This link joins the shoulder and elbow joints of a picking robot's arm, both on the same side of it, and carries up to 56 N m, with 92 N m for moments; two per robot make 100 a year. The datum is the link's face toward the joints, which runs 1 mm clear of the shoulder's barrel; the shoulder's output is a 46 mm disc that enters this face by 1.5 mm, with eight M4 threads on a 36 mm circle, and 330 mm along, 13 mm higher toward the joints, sits the elbow module, with a 55 mm body that passes into the link and eight M3 screws on a 62 mm circle; the joints' barrels are 82 and 77 mm across. A 2 mm plate, 28 mm behind the datum, closes the link; it is bonded to the rim and held by twelve M4 screws, six a side from x 42 to 288 and 7 mm in from the edge; a cover is held by M3 screws at x 70 and 260, 54 mm behind the datum, and a 14 x 5.5 mm cable plug must pass from the shoulder in a 16 mm rubber sleeve.

Twist decides the section. An open trough, free to warp, would turn by roughly 10° at 56 N m; closed by the bonded plate it is a box, with a shear stress of 56,000 / (2 x 1,820 x 2) = 7.7 MPa in the plate, away from its openings. The bond is needed: without it each screw would have to hold about 760 N by friction. So the link is a trough with a 3.5 mm floor and a 5 mm rim, with twelve bosses for the plate.

I cast it in A356 by the investment process. It gives these thin walls and inner bosses, and at 100 a year a die-casting die would not pay.

Only joint faces and screw holes are machined. The shoulder end has a 46.04 mm pilot, 1.5 mm deep, in a wall that keeps 6 mm under the screws, and a 20 mm cable way for the sleeve. The elbow end is an 8 mm wall on a 13 mm stub, bored to 55.06 mm. Both ends follow the barrels' diameters. Two tapered posts rise to the cover's screws.

The model, in build123d:

```python
"""Upper arm."""

import math
from functools import cache
from types import SimpleNamespace
from build123d import *

CLEAR = {2.5: 2.9, 3: 3.4, 4: 4.5, 5: 5.5, 6: 6.6, 8: 9, 12: 13}
BREAK = 0.4  # lead-in on turned edges
PLAY = 0.04
CAN_PLAY = 0.06
LARGE = SimpleNamespace(
    ring=70, pcd=62, n=8, spline_w=7.5, teeth_d=50.8, cup_end=34, bearing_end=48, head_seat=44, boss=32, boss_t=4, boss_pcd=24, boss_m=5, boss_n=8, spigot=16, m=4, inner=46, out_pcd=36,
    motor=(50, 18, 4, 35, 26), can_d=55, shield_d=55, ratio=160, bolt="Screw M3x50", cup_screw="Screw M5x12", out_screw="Screw M4x12", grip=6)
SMALL = SimpleNamespace(
    ring=58, pcd=50, n=4, spline_w=6, teeth_d=35.6, cup_end=29.5, bearing_end=40, head_seat=35, boss=23, boss_t=3, boss_pcd=17, boss_m=4, boss_n=6, spigot=11, m=4, inner=36, out_pcd=29,
    motor=(40, 12, 3.6, 25.5, 17), can_d=44, shield_d=43, ratio=100, bolt="Screw M3x40", cup_screw="Screw M4x10", out_screw="Screw M4x10", grip=5)
PILOT = 1.5
PORT_WAY = 20
LINK_WALL = 3.5
COVER_T = 2
LINK_RIM = 5
LINK_BOSS_D = 9
LINK_BOSS_IN = 7
LINK_BOSS_X = 42
LINKS = {  # length, radius at each end, depth of the casting and of its cover, stub under the next module, the plate's screws on each side
    "upper arm": SimpleNamespace(length=330, r=(41, 38.5), depth=28, cover=28, stub=13, port=LARGE, seat=LARGE, posts=(70, 260), screws=6),
    "forearm": SimpleNamespace(length=270, r=(38.5, 32), depth=27, cover=28, stub=3, port=LARGE, seat=SMALL, posts=(62, 208), screws=5),
}
SEAT_T = 8  # wall that carries a module
LOW = (Align.CENTER, Align.CENTER, Align.MIN)
HIGH = (Align.CENTER, Align.CENTER, Align.MAX)
FLIP = Rot(180, 0, 0)


def circle_of(pcd, count, z=0.0, start=0.0):
    return [Rot(0, 0, start + k * 360 / count) * Pos(pcd / 2, 0, z) for k in range(count)]


def drill(places, d, depth, above=0.0):
    """Holes that go in against each place's z axis."""
    with Locations(*[at * Pos(0, 0, above) for at in places]):
        Cylinder(d / 2, depth + above, align=HIGH, mode=Mode.SUBTRACT)


def seat(at, d, depth):
    """A bore with its lead-in."""
    drill([at], d, depth)
    with Locations(at):
        Cone(d / 2, d / 2 + BREAK, BREAK, align=HIGH, mode=Mode.SUBTRACT)


def slot(r0, r1, length):
    """Two circles along x and the tangents between them."""
    s = (r0 - r1) / length
    c = math.sqrt(1 - s * s)
    a, b = Vector(r0 * s, r0 * c), Vector(length + r1 * s, r1 * c)
    a2, b2 = Vector(a.X, -a.Y), Vector(b.X, -b.Y)
    return Face(Wire([Edge.make_three_point_arc(a, (-r0, 0), a2), Edge.make_line(a2, b2), Edge.make_three_point_arc(b2, (length + r1, 0), b), Edge.make_line(b, a)]))


def on_level(z, face):
    return Pos(0, 0, z) * face


def carry_module(at, size, wall):
    """The bore and the threads in the wall that carries a joint module."""
    seat(at, size.can_d + CAN_PLAY, wall)
    drill([at * hole for hole in circle_of(size.pcd, size.n)], 3, wall)


def output_holes(size, z=0.0):
    return circle_of(size.out_pcd, size.n, z, 45 * (size.n == 4))


def take_output(at, size):
    """Pilot, screw holes and cable way in the wall that is screwed to a module's output; at looks toward the module."""
    seat(at, size.inner + PLAY, PILOT)
    drill([at], PORT_WAY, PILOT + size.grip + 1)
    drill([at * hole for hole in output_holes(size)], CLEAR[size.m], PILOT + size.grip + 1)


def pillow(link, inset, z_open, z_closed):
    """One half of a link, closed and rounded at z_closed."""
    way = math.copysign(1, z_closed - z_open)
    with BuildPart() as half:
        extrude(on_level(z_open - way * bool(inset), slot(link.r[0] - inset, link.r[1] - inset, link.length)), way * (abs(z_closed - z_open) - inset + bool(inset)))
        fillet(half.edges().group_by(Axis.Z)[-1 if way > 0 else 0], LINK_EDGE_R - inset)
    return half.part


LINK_EDGE_R = 25


def post_tops(link, out=0.0):
    return [Pos(x, 0, COVER_T - link.depth - link.cover - out) * FLIP for x in link.posts]


def link_plate_screws(link, out=0.0):
    xs = [LINK_BOSS_X + k * (link.length - 2 * LINK_BOSS_X) / (link.screws - 1) for k in range(link.screws)]
    half = lambda x: link.r[0] + (link.r[1] - link.r[0]) * x / link.length - LINK_BOSS_IN
    return [Pos(x, s * half(x), -link.depth - out) * FLIP for x in xs for s in (1, -1)]


@cache
def link_casting(name):
    """A trough with a barrel at each end, before it is machined; its inner face lies on z = 0."""
    link = LINKS[name]
    ends = [(Pos(0, 0, 0), link.r[0] - 0.4, PILOT + link.port.grip), (Pos(link.length, 0, link.stub), link.r[1] - 0.4, SEAT_T)]
    with BuildPart() as casting:
        add(pillow(link, 0, -link.depth, 0))
        for at, r, _ in ends:
            with Locations(at):
                Cylinder(r, link.depth + at.position.Z - 1, align=HIGH)
        with BuildPart(mode=Mode.SUBTRACT) as room:
            extrude(on_level(-LINK_WALL, slot(link.r[0] - LINK_RIM, link.r[1] - LINK_RIM, link.length)), -link.depth)
            fillet(room.edges().group_by(Axis.Z)[-1], LINK_EDGE_R - LINK_RIM - 1)
            drill(link_plate_screws(link), LINK_BOSS_D, link.depth)
        for at, r, wall in ends:
            drill([at * Pos(0, 0, -wall)], 2 * (r - LINK_RIM + 0.6), 60)
            with Locations(at):
                Cylinder(r - 1, wall, align=HIGH)
        with Locations(*[at * FLIP for at in post_tops(link)]):
            Cone(4.5, 6, link.depth + link.cover - COVER_T - 2, align=LOW)
    return casting.part


@cache
def make_link(name):
    link = LINKS[name]
    with BuildPart() as arm:
        add(link_casting(name))
        take_output(Pos(), link.port)
        carry_module(Pos(link.length, 0, link.stub), link.seat, SEAT_T)
        drill(post_tops(link), 3, 10)
        drill(link_plate_screws(link), 4, 11)
    return arm.part


result = make_link('upper arm')
```
